A fixed, sprung castor for a welding table needs a frame between its top plate, rocker and spring. Datum: the floor below the leg's axis, x toward the wheel.
- Top plate: underside at z 178.2. M8 bolts, 30 mm long overall, go up through it at x ±64, y ±40.
- Rocker: 74.1 mm wide over its bushes, on two M10 pivots at x 0, z 72. The axle, at x 52.5, z 62.5, has an 18 mm hexagon outside the rocker.
- Spring: on a 43.5 mm seat, round a 14 mm rod at x -67. Its nut, at z 149 to 166, needs a spanner.
- At rest the rocker stops against the underside of the spring's support, at z 81.5.
- A brace 74.3 mm wide stands at x -22 under the top plate.
- Load: 5.1 kN at the wheel. The spring then pushes down with 4.0 kN.
- 800 a year, for gritty floors.

One folded U does both jobs: its cheeks hold the pivots and its floor carries the spring. It is laser-cut from 4.76 mm S355 and folded to a 7 mm inside radius, about 1.5 times the thickness, so that the bends don't crack. A relief at the end of each bend parts the fold from the cheek's lower end.

The cheeks are 74.5 mm apart inside, which leaves the rocker 0.2 mm a side. Above the spring they are 60 mm wide. The wheel's offset gives 5.1 kN x 52.5 mm = 0.27 kNm, and with the direct load the two cheeks see about 56 MPa. Their front edge at x 30 stays 12 mm from the axle's hexagon.

Round the spring the cheeks stop at z 137. That leaves 41 mm under the top plate to put the M8 bolts in, and opens the spring's nut to a spanner.

The floor's underside lies at z 81.5 and serves as the rocker's stop. The fork is zinc-plated after welding.

CAD program (FreeCAD, mm):

```python
"""Rigid fork."""

import math

import FreeCAD as App
import Part
from FreeCAD import Vector

PLATE = 9.53
CASTOR_T = 4.76
HEIGHT = 914.4
DEPTH = 152.4
BOX_Z = HEIGHT - DEPTH
LEG_L = 560
LEG_Z = BOX_Z - PLATE - LEG_L
CASTOR_Z = LEG_Z - PLATE - CASTOR_T  # underside of its plate
PIVOT = (0, 72)
FORK_HOLE = 10.2
FORK_W = 84
FORK_LEG = 60
FLOOR_X, FLOOR_Z, NOSE_Z, NOSE_R = (-91, -40), 81.5, 137, 25
CASTOR_BEND = 7 + CASTOR_T  # outside radius of the folds in forks and rockers; S355 cracks under 1.5 t inside
ROD_X = -67
FLOOR_HOLE = 14.5
RIGID_TOP = CASTOR_Z


def make_channel():
    """A folded U. The web's outer face lies at FLOOR_Z; the cheeks rise from bends of outside radius CASTOR_BEND."""
    (nose, heel), leg, bend = FLOOR_X, FORK_LEG / 2, FLOOR_Z + CASTOR_BEND
    length = heel - nose
    side = FORK_W / 2
    web_side = side - CASTOR_BEND
    inside = CASTOR_BEND - CASTOR_T
    diagonal = math.sqrt(0.5)

    # Quarter-round fold between web and cheek
    def fold_point(radius, across, down):
        return Vector(nose, web_side + radius * across, bend - radius * down)

    outer = [fold_point(CASTOR_BEND, *d) for d in ((1, 0), (diagonal, diagonal), (0, 1))]
    inner = [fold_point(inside, *d) for d in ((0, 1), (diagonal, diagonal), (1, 0))]
    fold = Part.Face(Part.Wire([
        Part.Arc(*outer).toShape(),
        Part.makeLine(outer[-1], inner[0]),
        Part.Arc(*inner).toShape(),
        Part.makeLine(inner[-1], outer[0]),
    ])).extrude(Vector(length, 0, 0))

    # Cheek
    def point(x, z):
        return Vector(x, side, z)

    relief = (-leg - heel) / 2
    nose_x, nose_z = nose + NOSE_R, NOSE_Z - NOSE_R
    edges = [
        Part.makeLine(point(nose, bend), point(heel, bend)),
        Part.Arc(point(heel, bend), point((heel - leg) / 2, bend + relief), point(-leg, bend)).toShape(),  # bend relief
        Part.makeLine(point(-leg, bend), point(-leg, FLOOR_Z)),
        Part.Arc(point(-leg, FLOOR_Z), point(0, FLOOR_Z - leg), point(leg, FLOOR_Z)).toShape(),
    ]
    edges += Part.makePolygon([
        point(leg, FLOOR_Z),
        point(leg, RIGID_TOP),
        point(-leg, RIGID_TOP),
        point(-leg, NOSE_Z),
        point(nose_x, NOSE_Z),
    ]).Edges
    edges += [
        Part.Arc(
            point(nose_x, NOSE_Z),
            point(nose_x - NOSE_R * diagonal, nose_z + NOSE_R * diagonal),
            point(nose, nose_z),
        ).toShape(),
        Part.makeLine(point(nose, nose_z), point(nose, bend)),
    ]
    cheek = Part.Face(Part.Wire(edges)).extrude(Vector(0, -CASTOR_T, 0))
    cheek = cheek.cut(Part.makeCylinder(FORK_HOLE / 2, FORK_W, Vector(PIVOT[0], -side, PIVOT[1]), Vector(0, 1, 0)))

    # Web
    web = Part.makeBox(length, 2 * web_side, CASTOR_T, Vector(nose, -web_side, FLOOR_Z))
    web = web.cut(Part.makeCylinder(FLOOR_HOLE / 2, 3 * CASTOR_T, Vector(ROD_X, 0, FLOOR_Z - CASTOR_T)))

    mirrored = [s.mirror(Vector(0, 0, 0), Vector(0, 1, 0)) for s in (fold, cheek)]
    return web.multiFuse([fold, cheek] + mirrored).removeSplitter()


result = make_channel()
Part.show(result)
```
